- Joins a drive shaft to the input of a wheel gearbox on a slow field machine.
- Gearbox side: a round stub, 18 mm in diameter, with a 6 mm cross hole 17 mm from its end.
- Shaft side: a 25 mm square tube, its corners rounded to 4 mm, with a 6 mm cross hole 14 mm from its end, parallel to the stub's. In the middle position the two cross holes are 48 mm apart.
- Both cross pins are spring pins ISO 8752, 6 x 40.
- The distance between stub and shaft grows by 2 mm when the frame takes its load. The joint must follow that without pushing on the gearbox's bearings, and with some reserve either way.
- Torque: 35 N m at most, both directions, up to 150 rpm.
- The shaft must drop in from the side, with the gearbox already in place.
- Mud and water. 40 a year.

The torque is small; what matters is the sliding and the side entry. I turn the piece from S355 bar, 44 mm in diameter and 80 mm long, and zinc-plate it.

One end is bored 18 mm for the stub and fixed by a 6 mm cross pin. At 35 N m that pin sees 35 / 0.018 = 1.9 kN on each side of the stub. The other end is milled to an open fork, 25.4 mm wide and 34 mm deep. The square shaft drops in from the side, and its flats take the torque against fork cheeks that are 9.3 mm thick in the middle.

The shaft's own pin slides 4 mm either way, twice the frame's movement, in slots 8 mm wide and 15 mm long. Slots 6.3 mm wide don't allow that: outside the tube the spring pin opens to between 6.4 and 6.7 mm, so in them it jams, pushes on the gearbox's bearings and takes torque before the flats do. In the 8 mm slots the thickest pin has 0.65 mm on each side, and its ends move only 0.5 mm before the flats bear. In the middle position the shaft ends 5 mm short of the fork's floor, so 0.7 mm is left at full travel. The pin only keeps the shaft from falling out.

The model, in CadQuery:

```python
"""Sliding coupling. The stub's bore opens at z = 0, and the stub ends at z = 34. In the fork at the other end the shaft's pin slides in slots: the shaft's way grows by 2 mm when the frame takes its load."""

import cadquery as cq

STUB_D = 18
COUPLING_D, COUPLING_L, COUPLING_GRIP, CROSS_PIN_D, SHAFT_SIZE, PLUNGE = 44, 80, 34, 6, 25, 4


def turned(*profile):
    """A piece turned about Z from its half section (diameter, z)."""
    return (
        cq.Workplane("XZ")
        .polyline([(d / 2, z) for d, z in profile])
        .close()
        .revolve(360, (0, 0), (0, 1))
    )


CROSS_PIN_IN = COUPLING_GRIP / 2
COUPLING_SLOT = SHAFT_SIZE + 0.4
COUPLING_PROFILE = [(COUPLING_D - 2, 0), (COUPLING_D, 1), (COUPLING_D, COUPLING_L - 1), (COUPLING_D - 2, COUPLING_L)]
COUPLING_BORE = [(0, COUPLING_GRIP + 8.4), (STUB_D, COUPLING_GRIP + 3), (STUB_D, 0.5), (STUB_D + 1, 0)]
FORK_DEPTH, FORK_PIN_IN = 34, 15
PIN_SLOT_W, PIN_SLOT_L = 8, 2 * PLUNGE + 7  # outside the tube the spring pin opens to as much as 6.7
FORK_PIN_AT = COUPLING_L - FORK_PIN_IN - CROSS_PIN_IN  # from one pin of a coupling to the other

fork_gap = (
    cq.Workplane("XY", origin=(0, 0, COUPLING_L - FORK_DEPTH))
    .rect(2 * COUPLING_D, COUPLING_SLOT)
    .extrude(FORK_DEPTH)
)
cross_pin_hole = (
    cq.Workplane("XZ", origin=(0, 0, CROSS_PIN_IN))
    .circle(CROSS_PIN_D / 2)
    .extrude(COUPLING_D, both=True)
)
pin_slots = (
    cq.Workplane("XZ", origin=(0, 0, CROSS_PIN_IN + FORK_PIN_AT))
    .slot2D(PIN_SLOT_L, PIN_SLOT_W, 90)
    .extrude(COUPLING_D, both=True)
)

result = (
    turned(*COUPLING_PROFILE, (0, COUPLING_L), *COUPLING_BORE)
    .cut(fork_gap)
    .cut(cross_pin_hole)
    .cut(pin_slots)
)
```
